- Shuts the latch of a winch hook after a ring has been pushed past it.
- Sits on the latch's pivot, a 4 mm rivet, in a gap 5.1 mm wide between the hook's lug and one cheek of the latch.
- One end bears along the hook's neck. The other bears inside the latch's web, whose inner face is 5.5 mm from the pivot's axis. With the latch shut the two directions are 25 degrees apart.
- The latch opens by 43.5 degrees, past the point where the two ends cross.
- Closing force: at least 1.5 N at the latch's tip, 31.5 mm out, and light enough for a thumb when open.
- Salt water, no upkeep. 50,000 a year.

At 31.5 mm, 1.5 N asks for 47 N mm with the latch shut; I preload to 54. The spring is a torsion coil of stainless spring steel 301, because plating would soon rub off under the legs.

The gap of 5.1 mm sets the coil's length. Wire of 1.1 mm in 3.4 turns, wound nearly close, takes 4.9 mm, and 5.0 with the latch open, when the coil has wound tighter and its turns touch. The mean diameter is 8.8 mm, eight times the wire, and leaves the coil loose on the rivet even when it winds tighter.

At about 2.2 N mm a degree, opening by 43.5 degrees brings the torque to 150 N mm, or about 5 N at the tip. The wire then sees an estimated 1,290 MPa, which is high but within reach of hard-drawn stainless wire.

Both legs are straight and 12 mm long. They leave from opposite ends of the coil, so they can pass each other as the latch opens.

The program draws the spring as it is coiled, with the legs 50 degrees apart and 1,210 degrees of coil. With the latch shut they sit 25 degrees apart, but a spring coiled to that shape would have no preload and would press on the shut latch with 0 N, not 1.5. The preload of 54 N mm takes the other 25 degrees, by which the legs are squeezed together as the spring is fitted.

CAD program (FreeCAD, mm):

```python
"""Latch spring, drawn as it is coiled, not as it sits with the latch shut."""

import math

import FreeCAD as App
import Part
from FreeCAD import Vector


def polar(r, angle, z=0):
    return Vector(r * math.cos(math.radians(angle)), r * math.sin(math.radians(angle)), z)


COIL_WIRE = 1.1
COIL_R = 4.4
COIL_PITCH = 1.13
COIL_LEG = 12
COIL_ANGLE = 1210  # legs 50 degrees apart; the shut latch holds them at 25, for the preload


def coil_points():
    """The torsion spring's centre line: a leg on the hook's neck, the coil, a leg in the latch."""
    coil = [polar(COIL_R, a, COIL_PITCH * a / 360) for a in (COIL_ANGLE * k / 40 for k in range(41))]
    leg = [COIL_LEG * k / 6 for k in range(1, 7)]
    return [*(coil[0] - polar(s, 90) for s in leg[::-1]), *coil, *(coil[-1] + polar(s, COIL_ANGLE + 90) for s in leg)]


curve = Part.BSplineCurve()
curve.interpolate(coil_points())
wire = curve.toShape()
start = wire.FirstParameter
profile = Part.makeCircle(COIL_WIRE / 2, wire.valueAt(start), wire.tangentAt(start))

result = Part.Wire([wire]).makePipeShell([Part.Wire([profile])], True, False)
Part.show(result)
```
